Eight of these join the thin side walls of a drone's hull to its floor and deck, one along the top and one along the bottom of each wall. Measured from the middle of the wall:
- The wall's flat inner face runs to ±122 mm. Its M3 screws enter at ±33 and ±99 mm, 5 mm from the floor or deck side.
- Deck screws, M3, enter at 0, ±55 and ±110 mm; floor screws, M3, at ±55 and ±110 mm. All are 5 mm inside the wall's inner face.
- At the bottom, two M4 screws at ±10 mm, also 5 mm inside the wall's inner face, pass down through the rail and floor into a leg post. Together they hang up to 200 N in gusts.
- One part should serve top and bottom.
- 480 a year, inside a damp hull.

Both rows of screws lie 5 mm in from their faces, so a 10 mm square bar puts each row on its centre line. It is sawn from 6061 bar and drilled and tapped in one jig. With 480 a year, keeping a single version matters more than saving a few holes.

The length is 236 mm. This leaves 4 mm at each end before the wall starts to bend, and 8 mm from the centre of the last deck screw to the end of the bar.

All the M3 threads go right through, so the same rail works from above or below. The wall screws sit between the deck and floor screws, at least 11 mm away along the bar, so the crossing holes never meet.

The two post holes are plain 4.5 mm. The screw heads rest on top of the rail, and the bar passes their 200 N into the wall, which is far stiffer upright than the thin floor is flat. Most of it goes through the two wall screws at ±33 mm, little more than 100 N each, which is a light load for an M3.

CAD program (CadQuery, mm):

```python
"""Wall rail. The origin is the middle of the bar; y runs along the wall, whose inner face lies at x = 5."""

import cadquery as cq

CLEAR = {3: 3.4, 4: 4.5, 5: 5.5, 6: 6.6}
RAIL, RAIL_L = 10, 236
WALL_SCREW_YS = (-99, -33, 33, 99)
DECK_SCREW_YS = (-110, -55, 0, 55, 110)
POST_SCREW_Y = 10

RAIL_SIDE_HOLES = [(y, 0) for y in WALL_SCREW_YS]
RAIL_TOP_HOLES = [(0, y) for y in DECK_SCREW_YS]
RAIL_POST_HOLES = [(0, y) for y in (-POST_SCREW_Y, POST_SCREW_Y)]

side = cq.Workplane("YZ", origin=(RAIL / 2, 0, 0))
top = cq.Workplane("XY", origin=(0, 0, RAIL / 2))

rail = (
    cq.Workplane("XY")
    .box(RAIL, RAIL_L, RAIL)
    .copyWorkplane(side)
    .pushPoints(RAIL_SIDE_HOLES)
    .hole(3)
    .copyWorkplane(top)
    .pushPoints(RAIL_TOP_HOLES)
    .hole(3)
    .copyWorkplane(top)
    .pushPoints(RAIL_POST_HOLES)
    .hole(CLEAR[4])
)

result = rail
```
